Hoses inside an armoured arm are reached through a window in its flat side. The window needs a cover that is as strong as the wall and comes off with a spanner.

Datum: the lower rear screw, in the wall's plane.

- Tapped M12 holes at (0, 0), (13, 226), (222, 185) and (257, -29).
- The window is a five-sided opening with corners at (21, 208), (165, 206), (253, 124), (239, -14) and (19, 0), rounded by 35 to 45 mm.
- The wall is 10 mm armour plate. The cover lies on its outside.
- The opposite arm has the mirrored window and holes.
- Splinters and stones strike from outside.
- Eight a year.

To match the wall, the cover is 10 mm wear steel. A flat laser blank is enough, since it only lies on the wall and a blow from outside presses it home.

The outline is the window's own, moved out by 42 mm, with corners of the same radius. That makes it about 317 x 306 mm. The 42 mm is set by the screws, which stand up to 23 mm outside the window's corner points and edges: every hole still has about 12 mm of metal beyond it. The lap also carries the cover along the window's straight edges.

Four plain 13.5 mm holes take the M12 screws with some play, because the wall is welded and its holes may shift. Nothing is countersunk or bent, so the same piece turned over fits the mirrored window on the other arm.

The model, in build123d:

```python
"""Cheek cover. Armour over the window through which the hoses in the nose are reached.

The origin is the wall's upper rear corner, x runs forward along the wall's top edge and y down, 4.5 degrees off the brief's axes.
The brief's datum, the lower rear screw, lies at (65, 277)."""

import math
from build123d import *

T = 10  # armour, wear steel 450 HB
CLEAR = {4: 4.5, 6: 6.6, 8: 9, 10: 11, 12: 13.5, 16: 17.5, 20: 22}
ARM_Y = 755
ARM_W = 130
ARM_TOP = [(232, 1530), (1205, 2135), (1390, 2134), (1625, 2068)]
CREASE, CHEEK_ANGLE = [ARM_TOP[-1], (1510, 1757)], 22
NOSE = [ARM_TOP[-1], (1879, 1949), (1950, 1785), (1868, 1576), (1590, 1716)]
CHEEK_WINDOW = [(1655, 1978, 35), (1780, 1930, 45), (1828, 1825, 45), (1768, 1700, 45), (1582, 1784, 35)]
CHEEK_HOLES, CHEEK_LAP = [(1655, 1998), (1822, 1892), (1778, 1680), (1565, 1790)], 42
CUT = Mode.SUBTRACT


def polar(r, angle, centre=(0, 0)):
    return centre[0] + r * math.cos(math.radians(angle)), centre[1] + r * math.sin(math.radians(angle))


def heading(a, b):
    return math.degrees(math.atan2(b[1] - a[1], b[0] - a[0]))


def inset(points, d):
    """A closed outline moved by d to the right of its direction."""
    moved = []
    for a, b, c in zip([points[-1], *points], points, [*points[1:], points[0]]):
        turn = (heading(b, c) - heading(a, b) + 180) % 360 - 180
        moved.append(polar(d / math.cos(math.radians(turn / 2)), heading(a, b) + turn / 2 - 90, b))
    return moved


def xyz(point, y=0):
    return Vector(point[0], y, point[1])


def cheek(point):
    """Half the inner width of the nose at (x, z)."""
    ahead = math.dist(CREASE[1], point) * math.sin(math.radians(heading(*CREASE[::-1]) - heading(CREASE[1], point)))
    return ARM_Y + ARM_W / 2 - T - ahead * math.tan(math.radians(CHEEK_ANGLE))


def on_facet(corners, thickness, s=1):
    """The middle plane of a plate that lies outside these corners of the left side, or of their mirror image."""
    flip = lambda v: Vector(v.X, s * v.Y, v.Z)
    u = (corners[1] - corners[0]).normalized()
    normal = u.cross(corners[2] - corners[0]).normalized()
    return Plane(flip(corners[0] + normal * math.copysign(thickness / 2, normal.Y)), flip(u), flip(u).cross(flip(normal.cross(u))))


def in_plane(plane, points):
    return [tuple(plane.to_local_coords(Vector(p)))[:2] for p in points]


def outline(*points, mode=Mode.ADD):
    """A closed outline; a third number rounds that corner."""
    face = Face(Wire.make_polygon([p[:2] for p in points]))
    if face.normal_at().Z < 0:
        face = Face(Wire.make_polygon([p[:2] for p in reversed(points)]))
    for radius in sorted({p[2] for p in points if len(p) > 2}):
        corners = [Vector(p[:2]) for p in points if p[2:] == (radius,)]
        face = face.fillet_2d(radius, [v for v in face.vertices() if any((v.center() - c).length < 1e-6 for c in corners)])
    add(face, mode=mode)


def holes(d, *points):
    with Locations(*points):
        Circle(d / 2, mode=CUT)


def on_cheek(points):
    return [xyz(p, cheek(p)) for p in points]


CHEEK = on_cheek([*NOSE[:4], CREASE[1]])

plane = on_facet(CHEEK, T)
with BuildPart() as part:
    with BuildSketch():
        outline(*[(*p, CHEEK_LAP) for p in inset(in_plane(plane, on_cheek([c[:2] for c in CHEEK_WINDOW])), CHEEK_LAP)])
        holes(CLEAR[12], *in_plane(plane, on_cheek(CHEEK_HOLES)))
    extrude(amount=T / 2, both=True)

result = part.part
```
